One of the bolts that hold a switch's spring drive to its housing has to pass right through the drive. It is an M8 bolt, running from the front plate to a threaded stud behind the rear plate. Design the piece that keeps the two plates apart round this bolt.

The plates stand 87 mm apart and have 9 mm holes in line. Three columns already join them elsewhere, and this piece is slipped in from the side just before the bolt. A crank on the main shaft swings past 15.9 mm from the bolt's axis.

Besides the bolt's clamping, it sees about 143 N sideways: 80 N m of lever torque x 0.108 m / 0.093 m², plus a quarter of the 200 N hand force. The 0.093 m² is the sum of the four columns' squared distances from their centre.

Yearly need: 1,500, for indoor use from -25 to 40 °C.

Without a spacer the bolt would pull the plates together, so this is a plain tube that the bolt squeezes between them. It needs no thread or shoulder, because the bolt holds it and it must slide in sideways.

It is turned from free-cutting steel bar and zinc plated. The length is 87 mm, the same as the gap, so tightening does not bow the plates. The bore is 9 mm, matching the plate holes, and lets the M8 bolt through freely. It is nearly ten diameters deep, so it is drilled half way from each end.

The outside is 15.875 mm. That leaves a wall of 3.4 mm and almost 8 mm to the swinging crank. Clamped at both ends, it bends under 143 N x 43.5 mm = 6.2 N m, which is about 18 MPa. The outer edges have 0.5 mm chamfers.

The model, in CadQuery:

```python
"""Hollow pillar."""

import cadquery as cq

CLEAR = {4: 4.1, 5: 5.5, 6: 6.4, 8: 9, 10: 11, 12: 13}
PILLAR_L = 87

PILLAR_D = 15.875
EDGE = 0.5

result = (
    cq.Workplane("XY")
    .circle(PILLAR_D / 2)
    .extrude(PILLAR_L)
    .faces("<Z or >Z")
    .edges()
    .chamfer(EDGE)
    .faces(">Z")
    .workplane(origin=(0, 0, PILLAR_L))
    .hole(CLEAR[8])
)
```
